Inside a toy robot's helmet, a 28 mm speaker of 5.4 g lies face down in a round seat, 28.2 mm across, on a foam gasket that has to be squeezed from 1.0 to 0.7 mm; this part holds it there through falls. Measured from the speaker's axis and the back of its 1.1 mm thick rim, the basket behind the rim is 23.4 mm across and must stay free with its soldered leads, and two 4 mm posts of the helmet stand 19 mm to each side, their tips 1.0 mm further back than the rim and bored for 2 mm screws 6 mm long. The yearly need is 100,000.

The gasket seals only if the rim is pressed evenly all round, so the clamp is a closed ring with an ear for each post. It is moulded in ABS.

The plate is 1.5 mm thick and rests on the posts. That leaves 4.5 mm of each 6 mm screw in its post. A raised ring, 1.0 mm high, bridges the step from the post tips to the rim. The posts thus stop the plate, and the gasket ends at 0.7 mm.

The raised ring is 27.8 mm outside, to enter the 28.2 mm seat, and 24.4 mm inside, which clears the basket by 0.5 mm. It bears on 1.7 mm of the rim.

The ears are 6 mm wide, with 2.2 mm holes at ±19 mm.

The model, in CadQuery:

```python
"""Speaker clamp. A ring that presses on the speaker's rim, with an ear for each screw.

The origin lies on the speaker's axis, level with the post tips, 1.0 mm behind the back of the rim; +z points to the rim.
SPEAKER_X (the rim's front) and CLAMP_X (the post tips) are measured from the helmet's middle.
"""

import cadquery as cq

PLAY = 0.1  # round spigots and trapped pieces
SMALL = dict(clear=2.2)
SPEAKER_D = 28
SPEAKER_RIM = 1.1
SPEAKER_X = 37
CLAMP_T, CLAMP_X, CLAMP_POST_Y = 1.5, 34.9, 19

outer, inner = SPEAKER_D / 2 - PLAY, SPEAKER_D / 2 - 1.8
ears = cq.Workplane("XY").slot2D(2 * CLAMP_POST_Y + 6, 6).extrude(-CLAMP_T)
ring = cq.Workplane("XY").circle(outer).extrude(SPEAKER_X - SPEAKER_RIM - CLAMP_X)
clamp = (
    cq.Workplane("XY")
    .circle(outer + 0.8)
    .extrude(-CLAMP_T)
    .union(ears)
    .union(ring)
    .faces("<Z")
    .workplane(origin=(0, 0, 0))
    .hole(2 * inner)
    .pushPoints([(-CLAMP_POST_Y, 0), (CLAMP_POST_Y, 0)])
    .hole(SMALL["clear"])
)

result = clamp
```
